Sealed light for a sewer camera: white LEDs sit in a ring-shaped aluminium channel, and this part closes the channel's open front. It must let the light out and keep out water at 1 bar.

Heights are from the channel's floor, radii from the ring's axis.

- Inner wall: radius 61 mm, 19 high.
- Outer wall: radius 92.5 up to 4.3 high, then 93 from 5.2 to its rim at 13. Both walls have lead-ins for seals.
- Eight M3 threads pass radially through the outer wall, 7 high. They are not watertight.
- LED boards cover radii 62.5 to 84.5; their screws stand 4.1 high.
- It must come off for board repairs and go back tight.
- Scratches and knocks from debris; 0 to 40 °C.
- Nothing limits it in front.
- 40 a year.

Clear, round and needed 40 times a year: I turn it from cast acrylic and polish it, which avoids a mould.

The window is 6.5 mm thick. A skirt from 86 to 92.3 mm radius stands on the channel's floor, 1.5 mm outside the boards, and takes the water's thrust. The window overhangs inward from it by 25 mm. At 0.1 MPa that gives at most 0.1 × 25² / 2 = 31 N mm per millimetre, or 4.4 MPa.

Eight set screws catch a 3 mm groove in the skirt. Since their threads leak, the main outer O-ring lies below them, and a second one above keeps dirt away. A third seals the inner wall. All three have 1.6 mm of height for a 2 mm cord, a 20% squeeze.

The skirt's radius steps from 92.3 to 92.8 mm at the groove. The lower O-ring therefore slides past the threaded holes in the wider part of the wall without being cut.

For repairs the cover must come off against 1550 mm of squeezed cord, which at roughly 0.2 N/mm grip it with some 300 N. Only 6 mm of its rim stands out of the outer wall, and smooth and rounded that would give no hold. The rim therefore has a prying groove 2 mm wide and 1.4 mm deep, from 13 to 15 mm high. It starts level with the wall, so that flat levers resting there slide straight in. Once the set screws are backed out, three 1 mm blades spaced round the rim lift the cover evenly by about 1 mm, and strips laid under them lift it on until the seals let go.

The model, in build123d:

```python
"""Ring cover. The channel's floor lies at z = 10, and its open front faces +z."""

from build123d import *

RING_FLOOR = 10
RING_T = 29
CHANNEL_INNER_R = 61
CHANNEL_OUTER_R = 92.5
RING_SCREW_Z = 17
RELIEF_R = 93
RING_GROOVES = {"outer": (11.3, 14), "wiper": (19.3, 22), "prying": (23, 25), "inner": (24.3, 27)}  # levers enter the prying groove level with the outer wall's rim


def outline(points, plane):
    """A closed sketch through (u, v) or (u, v, corner radius)."""
    with BuildSketch(plane) as sketch:
        Polygon(*[p[:2] for p in points], align=None)
        for u, v, *radius in points:
            if radius and radius[0]:
                fillet(sketch.vertices().sort_by_distance((u, v, 0))[0], radius[0])
    return sketch.sketch


def turn(profile, mode=Mode.ADD):
    """Revolves (radius, z) points about Z."""
    revolve(outline(profile, Plane.XZ), Axis.Z, mode=mode)


def groove(r, root, z0, z1):
    """The corners of a groove in a turned profile."""
    return [(r, z0), (root, z0), (root, z1), (r, z1)]


with BuildPart() as part:
    r, rim, bore = CHANNEL_OUTER_R - 0.2, RELIEF_R - 0.2, CHANNEL_INNER_R + 0.2
    catch = [(r, RING_SCREW_Z - 1.5), (91.7, RING_SCREW_Z - 1.5), (91.7, RING_SCREW_Z + 1.5), (rim, RING_SCREW_Z + 1.5)]  # groove for the set screws
    turn([(86, RING_FLOOR), (r - 0.4, RING_FLOOR), (r, RING_FLOOR + 0.4), *groove(r, r - 1.4, *RING_GROOVES["outer"]), *catch, *groove(rim, rim - 1.4, *RING_GROOVES["wiper"]),
          *groove(rim, rim - 1.4, *RING_GROOVES["prying"]), (rim, RING_T, 3.5), (bore, RING_T), *groove(bore, bore + 1.4, *RING_GROOVES["inner"][::-1]), (bore, 23), (bore + 0.5, 22.5), (86, 22.5, 1)])

result = part.part
```
